The pivot barrels of a surgical ceiling light end in open bores, some facing straight down over the patient, and each needs a closure that keeps out dust and cleaning spray. The barrels are painted steel, 50 mm outside and 43 mm in bore, with a 0.5 mm chamfer at the mouth, and the first 12 mm of the bore is free. The closure carries nothing but its own weight and the rub of a disinfectant cloth, yet it must not drop out by itself, has to come off for service without marking the paint, and is needed 3,000 times a year.

With no load to carry, the simplest hold is a soft plug that grips the bore. I mould it in TPE, which seals against the steel, doesn't scratch paint and can be prised out and pushed back.

The lid is 50 mm across and 2 mm thick, flush with the barrel, with a rounded edge for the cloth. Below it the plug is 43.5 mm in diameter, a squeeze of 0.25 mm a side. A small ridge 2.5 to 3 mm down reaches 44.1 mm and does most of the gripping. From there the plug tapers to 42.1 mm at its tip, so it enters freely.

The plug is hollow and 6 mm deep, half of the free depth. Its wall thins from 1.9 mm at the lid to 1 mm at the tip, so it can bend inward as the ridge passes the mouth. The same softness lets the ridge be pulled out of a plain two-part mould.

The model, in FreeCAD:

```python
"""Cap."""

import math

import FreeCAD as App
import Part
from FreeCAD import Vector

SOCKET_D = 50
RETAINER_BORE = 43
CAP_PLUG = 6

r, plug = SOCKET_D / 2, RETAINER_BORE / 2 + 0.25

top = Part.LineSegment(Vector(0, 0, 2), Vector(r - 1.2, 0, 2)).toShape()
c = 1.2 * math.cos(math.radians(45))
rounding = Part.Arc(
    Vector(r - 1.2, 0, 2),
    Vector(r - 1.2 + c, 0, 2 - 1.2 + c),
    Vector(r, 0, 2 - 1.2),
).toShape()
rest = Part.makePolygon([
    Vector(r, 0, 2 - 1.2),
    Vector(r, 0, 0),
    Vector(plug, 0, 0),
    Vector(plug, 0, -2),
    Vector(plug + 0.3, 0, -2.5),
    Vector(plug + 0.3, 0, -3),
    Vector(plug - 0.7, 0, -CAP_PLUG),
    Vector(plug - 1.7, 0, -CAP_PLUG),
    Vector(plug - 1.9, 0, 0),
    Vector(0, 0, 0),
    Vector(0, 0, 2),
])

profile = Part.Face(Part.Wire([top, rounding] + rest.Edges))
result = profile.revolve(Vector(0, 0, 0), Vector(0, 0, 1), 360)

Part.show(result)
```
